Design the rail that ties a sideboard's two legs together and props its floor board in the middle. Zero is mid-length, at the floor board's underside.

- Legs: inner faces at ±630 mm. Each presents two 34 mm cam bolts, 17.5 and 77.5 mm down, and two 8 mm dowels, 37.5 and 57.5 mm down.
- Floor board: 18 mm thick, with 4 x 40 mm screws coming down at -448, 0 and 448.
- Above it: an upright at -241.5 that brings down about 600 N.
- Room floor: 99 mm down. Levelling glides with M6 x 20 studs and 8 mm inserts are available; foot and collar take 4 mm.

When someone drags the loaded cabinet sideways, the legs try to fold, and this rail's end joints must stop them. It is painted, used indoors and seen only from low down. Yearly need: 2,000.

Two duties set the shape: props under the load, and stiff ends. The rail is planed pine, 1,260 x 20 x 95 mm, and fills the height above the glides. One glide stands at -241.5, directly under the upright, so its 600 N goes straight to the floor. A twin at 241.5 supports the other half.

The ends are end grain, where screws hold poorly. Each has two cams on bolts 60 mm apart to resist folding, with two dowels between them for shear. The 15 mm cam seats are 14.5 mm deep in the rear face, which leaves the front face whole.

The bolts' bores are 8 mm, loose enough for the dowels to do the locating. Pilots 24 mm deep take the floor board's screws.

The rail is crosscut from stock with 2 mm eased edges, seated on the router, bored in a jig, then sealed and painted.

The part in FreeCAD (millimetres):

```python
"""Base rail; zero is its centre, 47.5 mm below the floor board's underside."""

import FreeCAD as App
import Part
from FreeCAD import Vector

WIDTH, BOARD = 1400, 18
OVERHANG = 4
LEG_T, LEG_H, LEG_INSET, LEG_R = 20, 95, 50, 2
STUD_L = 20
INSERT_D = 8
BASE_SCREW_XS = (-448, 0, 448)
BASE_CAM_ZS, BASE_DOWEL_ZS = (-30, 30), (-10, 10)
DOOR_W = 450
GAP = 3.5
DOWEL_D, DOWEL_L, DOWEL_IN = 8, 30, 12
CAM_D, CAM_REACH = 15, 34  # 15 mm cam connector
CAM_UNDER = 4.5
BOLT_BORE = 8
PILOT = 2.8
LONG_SCREW = 40
INNER_X = WIDTH / 2 - OVERHANG - BOARD
WIDE_BAY = 2 * DOOR_W + 3 * GAP
DIVIDER_X = INNER_X - WIDE_BAY - BOARD / 2
LEG_X = WIDTH / 2 - LEG_INSET - LEG_T / 2
BASE_L = 2 * LEG_X - LEG_T
EDGE_BORE = DOWEL_L - DOWEL_IN + 1
LONG_PILOT = LONG_SCREW - BOARD + 2
BOTH = (-1, 1)


def rail_glides():
    """One under the upright, and its twin as far beyond mid-length."""
    return [(s * DIVIDER_X, 0) for s in BOTH]


def cut_rail_ends(rail, length, thick, cam_zs, dowel_zs):
    """Bores for dowels, bolts and cams at both ends of a rail that lies along x."""
    bores = []
    for s in BOTH:
        inward = Vector(-s, 0, 0)
        for z in dowel_zs:
            bores.append(Part.makeCylinder(
                DOWEL_D / 2, EDGE_BORE, Vector(s * length / 2, 0, z), inward))
        for z in cam_zs:
            bores.append(Part.makeCylinder(
                BOLT_BORE / 2, CAM_REACH, Vector(s * length / 2, 0, z), inward))
            bores.append(Part.makeCylinder(
                CAM_D / 2, thick / 2 + CAM_UNDER,
                Vector(s * (length / 2 - CAM_REACH), thick / 2, z), Vector(0, -1, 0)))
    return rail.cut(bores)


rail = Part.makeBox(BASE_L, LEG_T, LEG_H, Vector(-BASE_L / 2, -LEG_T / 2, -LEG_H / 2))
rail = rail.makeFillet(LEG_R, [e for e in rail.Edges if e.BoundBox.XLength > 1])
rail = cut_rail_ends(rail, BASE_L, LEG_T, BASE_CAM_ZS, BASE_DOWEL_ZS)
rail = rail.cut([
    Part.makeCylinder(PILOT / 2, LONG_PILOT, Vector(x, 0, LEG_H / 2), Vector(0, 0, -1))
    for x in BASE_SCREW_XS
])
rail = rail.cut([
    Part.makeCylinder(INSERT_D / 2, STUD_L + 1, Vector(x, y, -LEG_H / 2))
    for x, y in rail_glides()
])

result = rail
Part.show(result)
```
